In a lathe's parting blade holder, this piece slides in a pocket above the blade and presses it down as a screw draws it rearward. Measure from the screw's axis at the pocket's mouth.

- The pocket is 15 high, centred on the axis, and 42 long with a full round end. It is open at the holder's side, 10.8 from the axis, and closed 7.2 on the other side, with R2 corners there.
- The blade's wall is 6.04 from the axis toward the open side. Blades are up to 3.2 thick.
- The top of a 3.2 mm thick blade passes 7.2 below the axis at the mouth (17.5 blade) or 8.8 below (15.9 blade), and climbs 11° rearward.
- The screw is M8 x 1, right hand, and enters from the rear. It pulls with up to 5.9 kN, which becomes 13.7 kN on the blade.
- The blade must also be pushed against its wall.
- Nothing may stand out of the open side.

Chips and coolant get in. 3,000 are needed a year.

With 13.7 kN on a narrow blade edge, the wedge needs hardened steel. I mill it from 42CrMo4 flat bar, tap it, then harden and blacken it.

It is 14.5 high in the 15 mm pocket, to allow for movement in hardening, and 17.8 wide, flush with the open side. The rear is rounded to follow the pocket's end and cut flat at 19 mm, where a countersink leads the screw in. A 2 mm chamfer round the inner face clears the pocket's R2 corners.

Only the part over the blade is cut away below, 5 mm wide. This lip runs at 11° along the blade's top and bears over the full 19 mm. It also rises 5° toward the wall, so it catches the blade's outer top edge and pushes it inward. The rest keeps its full height beside the blade, with at least 0.2 mm between them, and gives the M8 thread 18 mm of engagement.

The model, in build123d:

```python
"""Wedge. The origin is on the screw's axis at the wedge's front, not at the pocket's mouth; x runs to the open side, y rearward along the screw, z up."""

from build123d import *

WIDTH = 36.5
LEAN = 15  # the holder's front leans back by this, and the pocket falls rearward by it
RAKE = 4
POCKET_W = 15
POCKET_DEPTH = 18
POCKET_R = 2  # the clamp bends the holder's metal above the pocket about this corner, so it is rounded wide; one radius all round the pocket
WEDGE_L, WEDGE_H = 19, 14.5
NOSE_AT = 12.5  # centre of the nose, from the wedge's front
LIP_W, LIP_H = 5, 14  # the part that bears on the blade, at its outer front corner
LIP_ANGLE = 5  # the lip rises toward the wall and hooks the blade's top in
ROOF_PLAY, SIDE_PLAY = 0.05, 0.2
WEDGE_EDGE = POCKET_R  # chamfer that clears the pocket's corners
NOSE_SINK_D = 10  # countersink where the screw enters
SCREW_D = 8
SCREW_X = 25.7
WEDGE_ANGLE = LEAN - RAKE
WEDGE_TOP = POCKET_W / 2 - ROOF_PLAY  # the wedge's faces, from the screw's axis
WEDGE_MIDDLE = WEDGE_TOP - WEDGE_H / 2
WEDGE_OUTER = WIDTH - SCREW_X
WEDGE_INNER = WEDGE_OUTER - POCKET_DEPTH + SIDE_PLAY
LIP = Location((WEDGE_OUTER, 0, WEDGE_TOP - LIP_H), (WEDGE_ANGLE, LIP_ANGLE, 0))  # at its outer edge, y along the blade

with BuildPart() as wedge:
    with BuildSketch(Plane.YZ.offset(WEDGE_INNER)):
        with Locations((0, WEDGE_MIDDLE)):
            SlotCenterToCenter(2 * NOSE_AT, WEDGE_H)
    extrude(amount=WEDGE_OUTER - WEDGE_INNER)
    chamfer(wedge.faces().sort_by(Axis.X)[0].edges(), WEDGE_EDGE)

    # Flat at the front, and where the screw enters the nose
    split(bisect_by=Plane.ZX)
    split(bisect_by=Plane.ZX.offset(WEDGE_L), keep=Keep.BOTTOM)

    # The lip's underside lies along the blade
    with Locations(LIP):
        Box(2 * LIP_W, 3 * WEDGE_L, WEDGE_H, align=(Align.CENTER, Align.CENTER, Align.MAX), mode=Mode.SUBTRACT)

    # Tapped M8 x 1 right hand, from the nose
    with Locations(Plane.ZX.offset(WEDGE_L)):
        CounterSinkHole(SCREW_D / 2, NOSE_SINK_D / 2, counter_sink_angle=90)

result = wedge.part
```
